- Upper wall of a pressure sensor's capsule. It clamps a taut foil's rim, seats a ceramic electrode disc over the foil and encloses a vacuum.
- Datum: the foil's upper face.
- Foil: nickel alloy 625, 0.025 mm thick, free over 45 mm, joined at a 52 mm rim to a lower body of the same alloy. Moving that rim by 10 nm shifts the span by more than 0.1%.
- Disc: rim 48 mm across and 4 mm thick; its 40.4 mm face lies 2 mm lower. A 0.1 mm shim goes under the rim, and the face must stand 0.1 mm above the foil.
- Above the disc: spring washers in 3.7 mm of height, pressing with an estimated 750 N. Then a 52 mm lid, whose 48 mm skirt reaches 3.5 mm down.
- Overload: gas at 310 kPa drives the foil up against the disc. It must not crease.
- The surrounding oven is 54 mm in bore and runs at 45 °C.
- Make 4,000 a year.

The foil's tension sets the span, so the body is alloy 625 like the foil. A stainless one would grow about 3 millionths per kelvin more, and 45 mm × 0.000003 = 0.14 µm already far exceeds 10 nm.

It is turned as open steps. The foil's land is then lapped and the disc's ledge ground, because these two faces set the gap.

- **Ledge:** 2 mm above the foil, so that the 0.1 mm shim alone decides the gap. No grinding wheel leaves a sharp corner at the bore, and a corner radius of 0.2 mm would lift the edge of the 48 mm shim by 0.2 − √(0.2² − 0.1²) = 0.027 mm, over a quarter of the gap. So a relief groove, 0.5 mm wide and 0.3 mm deep, is turned into the ledge along the bore. The shim still rests on the ledge from 41 mm out to 48.2 − 2 × 0.5 = 47.2 mm.
- **Ramp:** from 45 mm in to 41 mm the underside rises 0.1 mm on a 20 mm radius and ends level with the disc. An overloaded foil rolls onto the ceramic instead of folding over an edge. Bending over it costs 207,000 × 0.0125 / 20 = 129 MPa.
- **Bore:** 48.2 mm, which locates the disc within 0.1 mm.
- **Height:** 2 + 0.1 + 4 + 3.7 + 3.5 = 13.3 mm.
- **Wall:** 1.9 mm. The washers pull it with only 750 / 299 mm² = 2.5 MPa.

The part in FreeCAD (millimetres):

```python
"""Upper body. Under overload the foil rolls up the ramp onto the disc, which keeps it at 340 MPa at 3.1 bar."""

import FreeCAD as App
import Part
from FreeCAD import Vector

SENSOR_D = 52
FREE_D = 45
UPPER_H, LEDGE_H, RAMP_L, RAMP_R = 13.3, 2, 2, 20
DISC_D = 48
SEAT_PLAY = 0.2
RELIEF_W, RELIEF_DEPTH = 0.5, 0.3  # the ledge's grinding wheel runs out into this groove
THROAT_D = FREE_D - 2 * RAMP_L
RAMP_RISE = RAMP_R - (RAMP_R**2 - RAMP_L**2) ** 0.5

seat, throat = (DISC_D + SEAT_PLAY) / 2, THROAT_D / 2
points = [
    Vector(FREE_D / 2, 0, 0),
    Vector(SENSOR_D / 2, 0, 0),
    Vector(SENSOR_D / 2, 0, UPPER_H),
    Vector(seat, 0, UPPER_H),
    Vector(seat, 0, LEDGE_H - RELIEF_DEPTH),
    Vector(seat - RELIEF_W, 0, LEDGE_H - RELIEF_DEPTH),
    Vector(seat - RELIEF_W, 0, LEDGE_H),
    Vector(throat, 0, LEDGE_H),
    Vector(throat, 0, RAMP_RISE),
]
ramp_mid = Vector((FREE_D - RAMP_L) / 2, 0, RAMP_R - (RAMP_R**2 - (RAMP_L / 2) ** 2) ** 0.5)
ramp = Part.Arc(points[-1], ramp_mid, points[0]).toShape()
profile = Part.Face(Part.Wire(Part.makePolygon(points).Edges + [ramp]))
body = profile.revolve(Vector(0, 0, 0), Vector(0, 0, 1), 360)

result = body
Part.show(result)
```
